A soft therapy shoe opens on top so that a sore foot can be laid in from above, and this is the outer of its two closing flaps. It is sewn to the insole's edge 51 mm from the shoe's midline and lies over an inner flap that comes from the other side and reaches 21 mm past the midline; x runs to the toes from the ankle's axis and z up from the sole's underside. The instep's top passes x = 90, z = 73 and falls 35 degrees toward the toes, and two 25 mm straps cross it, centred 17 mm ahead of that point and 30 mm behind it along the slope, with 5.5 mm of edge tape at the front. Plan for 300 a year.

Straps press on a swollen foot, so the flap is 3 mm foam-backed cloth and must lie under the whole width of both. It runs from 46 mm behind the reference point, 3.5 mm past the rear strap, to x = 122 at the front. That leaves room for the edge tape ahead of the front strap.

Across the foot it rises from the sole, turns over a 30 mm radius and ends 21 mm past the midline, just where the opposite shoulder begins to round. The two flaps then overlap by about 42 mm, so the shoe stays closed on feet of different height.

The shape bends in one direction only, across the foot, and is straight along the instep's slope. It therefore unrolls to a flat blank without darts or seams that could rub. The blank is die-cut, then shaped over a last.

The model, in CadQuery:

```python
"""Far flap."""

from math import cos, radians, sin, sqrt, tan
import cadquery as cq

WEBBING_T = 1.5
SHELL_DRAFT = 1
SOLE_SIDE = [(-80, 57.5, 56.5), (150, 57.5, 40)]  # x, half width, corner radius
SOLE_TOP = 24
SOLE_WALL = 3
INSOLE_Z = 18
INSOLE_FALL = 3
RIVET_Z = 9.5
RIVET_SKIN = SOLE_SIDE[0][1] - (SOLE_TOP - RIVET_Z) * tan(radians(SHELL_DRAFT))
UPPER_HALF, UPPER_T, VAMP_R = RIVET_SKIN - SOLE_WALL - 2 * WEBBING_T, 3, 30  # 96 mm inside
FAR_FLAP = (-1, 0)
INSTEP_AT, INSTEP_FALL, VAMP_FRONT, VAMP_BACK = (90, 73), 35, 122, -46  # back: along the instep


def insole_height(x):
    return INSOLE_Z - x * tan(radians(INSOLE_FALL))


def instep_line(start):
    """Where the section across the instep is drawn: y across, and up from the vamp's top."""
    along, down = cos(radians(INSTEP_FALL)), sin(radians(INSTEP_FALL))
    return cq.Plane(
        origin=(INSTEP_AT[0] + start * along, 0, INSTEP_AT[1] - start * down),
        xDir=(0, 1, 0),
        normal=(along, 0, -down),
    )


def make_flap(side, top):
    """One of the two flaps that overlap on the instep, and open to let the foot in from above."""
    section = instep_line(VAMP_BACK)
    radius = VAMP_R + top
    bend_y, bend_z = UPPER_HALF - radius, top - radius
    window = (
        cq.Workplane("XZ")
        .polyline([(-50, insole_height(-50)), (VAMP_FRONT, insole_height(VAMP_FRONT)), (VAMP_FRONT, 150), (-50, 150)])
        .close()
        .extrude(300, both=True)
    )
    # The flap's outside is the skin of this block
    block = (
        cq.Workplane(section)
        .moveTo(side * UPPER_HALF, -130)
        .lineTo(side * UPPER_HALF, bend_z)
        .threePointArc(
            (side * (bend_y + radius / sqrt(2)), bend_z + radius / sqrt(2)),
            (side * bend_y, top),
        )
        .lineTo(side * (VAMP_R - UPPER_HALF), top)
        .lineTo(side * (VAMP_R - UPPER_HALF), -130)
        .close()
        .extrude(150)
        .intersect(window)
    )
    wall = block.faces(cq.selectors.DirectionMinMaxSelector(cq.Vector(0, side, 0))).val()
    bend = block.faces("%CYLINDER").val()
    instep = block.faces(cq.selectors.DirectionMinMaxSelector(section.yDir)).val()
    return (
        cq.Workplane(obj=wall.thicken(-UPPER_T))
        .union(cq.Workplane(obj=bend.thicken(-UPPER_T)))
        .union(cq.Workplane(obj=instep.thicken(-UPPER_T)))
    )


result = make_flap(*FAR_FLAP)
```
